This pinion drives the output wheel of a wing servo and is the most heavily loaded gear on its pin. Measure heights from its lower face.

- Runs on a fixed, hardened pin of 1.2 mm (m6), greased, at up to 200 rpm.
- Another gear on the same pin ends at -0.05 mm; a fixed bush starts at 5.4 mm.
- Drives 27 teeth of module 0.3, 20 degrees, shift -0.4, 8.4 mm over the tips, at 5.55 mm centres. Those teeth lie between 2.3 and 5.3 mm. Reduction 2.7:1.
- Carries its own drive wheel, 2 mm wide, between 0 and 2 mm. The wheel's hole will be cut to suit, and must not slip at 0.19 N m.
- At stall: about 120 N at the output mesh and 50 N on the drive wheel, both pushing the same way.
- Bores this small can't be ground after hardening.
- 60,000 a year.

With 120 N on a 3 mm face of module 0.3, soft steel would wear quickly, so this is 16MnCr5, turned, drilled and reamed, hobbed and hardened.

The ratio and centres give 10 teeth. Shifted out by 0.4 module, they have a root of 2.49 mm, which leaves 0.63 mm of steel round the bore.

The pinion is 5.3 mm long, the whole free length less 0.15 mm of end play. The long bore spreads the load: 170 N / (1.2 x 5.3) = about 27 MPa on the pin, and it resists tilting between the two meshes.

The teeth run the full length, so one hobbing pass makes both the gear and the key for the wheel. Over the lowest 2 mm they are turned down from 3.8 to 3.3 mm, which leaves a shoulder for the wheel and a 0.15 mm lead-in.

The bore is 1.23 mm. That leaves room for the quench to move it, at the price of a little play.

The model, in FreeCAD:

```python
"""Fourth pinion."""

import math
import FreeCAD as App
import Part
from FreeCAD import Vector

HEIGHT = 34
MODULE = 0.3
PRESSURE, SHIFT = 20, 0.4  # pinions are shifted out and wheels in
BACKLASH = 0.008
LAST_PINION_Z = 10
LAST_PINION_D = 3.8
LAST_STUB_D = 3.3
GEAR_PLAY = 0.03
DECK_TOP = 21.7
WHEEL_WIDE = 1
WHEEL_4_WIDE = 2
WHEEL_GAP = 0.2
STACK_PLAY = 0.1
PAD_HIGH = 0.2
GEAR_1_Z = DECK_TOP + PAD_HIGH
GEAR_4_Z = GEAR_1_Z + 3 * (WHEEL_WIDE + WHEEL_GAP)
PIN_D = 1.2
GEAR_BORE = PIN_D + GEAR_PLAY
ROOF_BUSH_LONG = 2.4
BUSH_FLOOR = 0.7
ROOF_BUSH_Z = HEIGHT - BUSH_FLOOR - ROOF_BUSH_LONG
PINION_4_LONG = ROOF_BUSH_Z - STACK_PLAY - GEAR_4_Z
LEAD_IN = 0.15


def polar(radius, angle):
    return Vector(radius * math.cos(angle), radius * math.sin(angle), 0)


def gear_face(teeth, shift, tip_d):
    """Involute teeth, the first on +x."""
    pressure, pitch_r = math.radians(PRESSURE), MODULE * teeth / 2
    base_r, tip_r = pitch_r * math.cos(pressure), tip_d / 2
    root_r = pitch_r - MODULE * (1.25 - shift)
    start_r = max(base_r, root_r)
    thickness = MODULE * (math.pi / 2 + 2 * shift * math.tan(pressure)) - BACKLASH

    def half(radius):
        roll = math.acos(base_r / radius)
        return thickness / (2 * pitch_r) + math.tan(pressure) - pressure - math.tan(roll) + roll

    step = 2 * math.pi / teeth
    radii = [start_r + (tip_r - start_r) * (k / 4) ** 1.5 for k in range(5)]
    rise = [polar(r, -half(r)) for r in radii]
    fall = [polar(r, half(r)) for r in reversed(radii)]
    tooth = []
    if start_r > root_r:
        tooth += [Part.LineSegment(polar(root_r, -half(start_r)), rise[0])]
    tooth += [
        Part.Arc(*rise[:3]),
        Part.Arc(*rise[2:]),
        Part.Arc(rise[-1], polar(tip_r, 0), fall[0]),
        Part.Arc(*fall[:3]),
        Part.Arc(*fall[2:]),
    ]
    if start_r > root_r:
        tooth += [Part.LineSegment(fall[-1], polar(root_r, half(start_r)))]
    tooth += [Part.Arc(*(polar(root_r, angle) for angle in (half(start_r), step / 2, step - half(start_r))))]
    edges = [curve.toShape().rotated(Vector(0, 0, 0), Vector(0, 0, 1), 360 * k / teeth) for k in range(teeth) for curve in tooth]
    return Part.Face(Part.Wire(edges))


def turned(*corners):
    """A solid of revolution about z from (diameter, z) corners."""
    points = [Vector(d / 2, 0, z) for d, z in corners]
    profile = Part.Face(Part.makePolygon(points + points[:1]))
    return profile.revolve(Vector(0, 0, 0), Vector(0, 0, 1), 360)


length = PINION_4_LONG
wheel_wide = WHEEL_4_WIDE
bore = GEAR_BORE

teeth, tip_d, stub_d = LAST_PINION_Z, LAST_PINION_D, LAST_STUB_D
part = gear_face(teeth, SHIFT, tip_d).extrude(Vector(0, 0, length))
part = part.cut(turned((stub_d - 2 * LEAD_IN, 0), (tip_d + 1, 0), (tip_d + 1, wheel_wide), (stub_d, wheel_wide), (stub_d, LEAD_IN)))
part = part.cut(Part.makeCylinder(bore / 2, 3 * length, Vector(0, 0, -length)))

result = part
Part.show(result)
```
